Inside a rotating wrist, a hollow spindle turns in ball bearings and carries an electrical slip ring in its rear end. We need one stationary piece behind the rear bearing, for two jobs: keep the bearing's outer ring in place, and hold the slip ring's 8 mm shaft still.

Take the bearing's rear face as zero and measure backward. The housing's bore is 47 mm. The bearing's outer ring can be pressed only outside 42 mm diameter. A circlip on the spindle turns within 39.5 mm, back to 1.5 mm. The spindle ends at 4 mm. The slip ring's shaft reaches back to 12 mm. The rear cover's face is at 15 mm, give or take the bearings' and housing's tolerances.

The largest push from the bearing is 250 N. It is dry inside. 100 a year.

Two jobs give two features: a ring that presses on the bearing, and a web across it that holds the shaft.

The ring is 46.96 mm outside and bored to 42.5, so it touches only the bearing's outer ring and clears the circlip by 1.5 mm all round. Its 2.2 mm wall carries 250 N at under 1 MPa, so strength decides nothing.

It is 14.5 mm long in a 15 mm space. The missing half millimetre is for a shim, picked at assembly to take up the tolerances.

The web is 3 mm thick and starts 7 mm behind the bearing, which leaves 3 mm to the turning spindle. Its 8.2 mm hole leaves room for adhesive round the shaft.

The carrier is round, and a shim picked in 0.1 mm steps can leave it slightly loose, so nothing in its shape keeps it from turning with the slip ring. Once the shim is picked, the ring is therefore bonded into the housing's bore with medium-strength retaining compound, kept off the bearing.

All of this is turned from 6061-T6 and bored from both ends.

The model, in CadQuery:

```python
"""Ring carrier. Clamps the rear bearing and holds the slip ring's shaft still.

z runs forward, and the bearing's rear face is at z = -88.
"""

import cadquery as cq

BOND = 0.2  # on the diameter, for epoxy
RUN = 0.04  # off a shaft that turns or slides
LEAD = 0.5  # lead-in chamfer
WRIST_END = -100
ROLL_BEARING = (30, 47, 9)
ROLL_BEARING_Z = (-36, -88)
CARRIER_WEB = (-95, -98)
SLIP_SHAFT = 8
SHIM = (37, 46.9, 0.5)  # DIN 988, picked in 0.1 steps to take up the bearings' play

front = ROLL_BEARING_Z[1]
rear = WRIST_END - 3 + SHIM[2]

carrier = (
    cq.Workplane("XY", origin=(0, 0, rear))
    .circle((ROLL_BEARING[1] - RUN) / 2)
    .extrude(front - rear)
    .edges("%CIRCLE")
    .chamfer(LEAD)
    .faces(">Z")
    .workplane()
    .hole(42.5, front - CARRIER_WEB[0])
    .faces("<Z")
    .workplane()
    .hole(42.5, CARRIER_WEB[1] - rear)
    .faces(">Z")
    .workplane()
    .hole(SLIP_SHAFT + BOND)
)

result = carrier
```
